The worm shaft of a telescope drive runs in two bronze bushes, and this block holds one of them under a flat sheet bracket. With the shaft's axis as datum, the bracket's face is 28 mm above. The bush is 14 mm outside and 12 mm long, with an 18 mm flange toward the worm that takes its thrust of up to 50 N. The block begins 32 mm along the shaft from the worm's middle. Beside it passes an 8 mm thick toothed wheel, of 293 mm tip radius, whose centre lies 302.8 mm from the shaft; the shaft may move 0.75 mm closer in use. On one block a 4 mm switch plunger bears on the side facing the wheel, 17 mm above the axis. End play has to be adjustable at assembly. Two drives per telescope make 40 blocks a year, for outdoor use.

The wheel decides the width. Where the block begins, the tooth tips pass 11.5 mm from the shaft's axis, and 0.75 mm of that can be used up. A block 20 mm wide reaches 10 mm and still clears. Around the 14 mm bore that leaves 3 mm of wall.

The thickness is 12 mm, the length of the bush, and the height is 38 mm: 28 up to the bracket and 10 below the axis. I saw it from 6061 aluminium bar, then bore the seat and drill the top. The bush is fixed with retaining compound. The flat side gives the switch plunger its face.

Two M4 threads, 5 mm each side of the centre, take screws through clearance holes in the bracket. Before they are tightened the block can slide along the shaft, which sets the end play. Thrust tries to tip the block over its edge: 50 N x 28 mm / 6 mm is 233 N, shared by two screws.

CAD program (OpenSCAD, mm):

```openscad
// Bush block.

$fn = 96;

WEB_Z = 28;
BUSH_D = 14;
// the blocks slide on their screws to take up the end play
BLOCK_W = 20;
BLOCK_T = 12;
BLOCK_SCREW = 5;

eps = 0.01;

module bush_block() {
    difference() {
        translate([0, -BLOCK_W / 2, -BLOCK_W / 2])
            cube([BLOCK_T, BLOCK_W, WEB_Z + BLOCK_W / 2]);

        translate([-eps, 0, 0])
            rotate([0, 90, 0])
                cylinder(d = BUSH_D, h = BLOCK_T + 2 * eps);

        for (y = [-BLOCK_SCREW, BLOCK_SCREW])
            translate([BLOCK_T / 2, y, WEB_Z - 10])
                cylinder(d = 4, h = 10 + eps);
    }
}

bush_block();
```
